- Job: the body of a rack power strip; it holds a row of front plates and closes the wiring in. 10,000 a year.
- Datum: front face and centreline. At most 44.45 wide and 50 deep.
- Front plates: 39 wide at the face. Side rails, 41.4 over both, lie 1.5 to 3.8 behind it. Legs 1.4 wide run along the rails' outer edges to 5.3 behind the face, and should keep the walls from spreading. Moulding marks on the rail edges stand up to 0.4 proud.
- Modules behind the plates: 32.2 wide, to 36.3 behind the face.
- Length between end caps: 427.4. Each cap has two 2.9 tapping screws, 19.2 either side of centre and 22.2 behind the face, reaching 11.6 in.
- M4 press-in earth stud in the rear wall, on the centreline, 7.7 from one end.
- Load: 150 N on the front at mid-span, 450 between supports. Mass below 300 g.

One section along the whole length suits an extrusion: 6063-T6, sawn, reamed for the stud, and anodised with the earth point masked.

The outside is 44.4 square, with walls of 1.3. Lips leave a mouth of 39.4 and overlap the rails by 1.0 a side. Below them, ledges 3.9 behind the face carry the plates. Each ledge has a trough 1.8 wide and 1.7 deep for the leg; if a wall spreads by 0.2, the trough's inner wall meets the leg and stops. A groove 0.3 deep under each lip adds to the 0.2 of side play, so moulding marks pass.

The screws need no machining: they cut their thread in two ports of 2.3, open by a slit of 1.2 so that the die needs no closed core.

The section is about 209 mm², so it weighs 209 x 427.4 x 2.7 = 240 g. With I about 45,000 mm⁴, 150 N bends it by 0.1 mm. Three shallow flutes run along each side.

The model, in FreeCAD:

```python
"""Profile. The origin is the middle of the section and of the length; the front face is at z = 22.2, and y runs lengthwise."""

import math

import FreeCAD as App
import Part
from FreeCAD import Vector

PLAY = 0.1
SIDE = 44.4
OUTLETS, PITCH = 8, 48.5
CORD_CAP_L, BLANK_L, END_CAP_L = 13.5, 15, 18.5
LENGTH = CORD_CAP_L + BLANK_L + OUTLETS * PITCH + END_CAP_L
CAP_T = 3.8  # the plate of a cap
PROFILE_L = LENGTH - 2 * CAP_T
CORNER_R, DIE_R = 0.8, 0.4
WALL = 1.3
MOUTH = 39.4  # between the lips
FLUTE_PITCH, FLUTE_R, FLUTE_DEPTH = 14.8, 1.2, 0.3
TROUGH_W, TROUGH_DEPTH = 1.8, 1.7  # in the ledge that carries the frames
GATE_ROOM, GATE_ROOM_H = 0.3, 2.4  # a groove under each lip clears the gates' vestiges on the rails
PORT_X, PORT_D, PORT_SLIT, PORT_REACH = 19.2, 2.3, 1.2, 2.2  # screw ports
FACE_T = 3.8
STUD_AT = (0, 206)
STUD_D = 4


def both_sides(shape):
    return [shape, shape.mirror(Vector(0, 0, 0), Vector(1, 0, 0))]


def at_end(x, z):
    return Vector(x, -PROFILE_L / 2, z)


def full_length(wire):
    return Part.Face(wire).extrude(Vector(0, PROFILE_L, 0))


def bar(width, height, x=0, z=0):
    return Part.makeBox(width, PROFILE_L, height, at_end(x - width / 2, z - height / 2))


def lengthwise_edges(shape):
    return [e for e in shape.Edges if e.BoundBox.YLength > 1]


inside = bar(SIDE - 2 * WALL, SIDE - 2 * WALL)
mouth = bar(MOUTH, 4 * WALL, z=SIDE / 2)

wall_x = SIDE / 2 - WALL
ledge_z = SIDE / 2 - FACE_T - PLAY
ledge_points = [
    at_end(wall_x, ledge_z - TROUGH_DEPTH),
    at_end(wall_x - TROUGH_W, ledge_z - TROUGH_DEPTH),
    at_end(wall_x - TROUGH_W, ledge_z),
    at_end(wall_x - TROUGH_W - WALL, ledge_z),
    at_end(wall_x - TROUGH_W - WALL, ledge_z - TROUGH_DEPTH - WALL),
    at_end(wall_x, ledge_z - TROUGH_DEPTH - WALL),
]
ledge = full_length(Part.makePolygon(ledge_points + ledge_points[:1]))

gate_room = bar(
    SIDE - 2 * (WALL - GATE_ROOM), GATE_ROOM_H, z=SIDE / 2 - WALL - GATE_ROOM_H / 2
)
gate_room = gate_room.makeFillet(DIE_R, lengthwise_edges(gate_room))

# a screw port with its slit
port_r = PORT_D / 2
slit_x = PORT_X - math.sqrt(port_r**2 - (PORT_SLIT / 2) ** 2)
slit_end_x = PORT_X - 2 * PORT_REACH
slit = Part.makePolygon(
    [
        at_end(slit_x, PORT_SLIT / 2),
        at_end(slit_end_x, PORT_SLIT / 2),
        at_end(slit_end_x, -PORT_SLIT / 2),
        at_end(slit_x, -PORT_SLIT / 2),
    ]
)
bore = Part.Arc(
    at_end(slit_x, -PORT_SLIT / 2),
    at_end(PORT_X + port_r, 0),
    at_end(slit_x, PORT_SLIT / 2),
).toShape()
port = full_length(Part.Wire(slit.Edges + [bore]))

flutes = []
for i in (-1, 0, 1):
    flute = Part.makeCylinder(
        FLUTE_R,
        PROFILE_L,
        at_end(SIDE / 2 + FLUTE_R - FLUTE_DEPTH, i * FLUTE_PITCH),
        Vector(0, 1, 0),
    )
    flutes += both_sides(flute)

inner_x = SIDE / 2 - WALL + PLAY
profile = bar(SIDE, SIDE)
profile = profile.makeFillet(CORNER_R, lengthwise_edges(profile))
profile = profile.cut(inside).cut(mouth)
port_block = bar(2 * PORT_REACH, PORT_D + 2 * WALL, x=PORT_X)
profile = profile.multiFuse(both_sides(ledge) + both_sides(port_block)).removeSplitter()
profile = profile.makeFillet(
    DIE_R,
    [e for e in lengthwise_edges(profile) if abs(e.CenterOfMass.x) < inner_x],
)
profile = profile.cut(gate_room)
for tool in both_sides(port) + flutes:
    profile = profile.cut(tool)

# for the earth stud
stud_hole = Part.makeCylinder(STUD_D / 2, 3 * WALL, Vector(*STUD_AT, -SIDE / 2 - WALL))

result = profile.cut(stud_hole).removeSplitter()
Part.show(result)
```
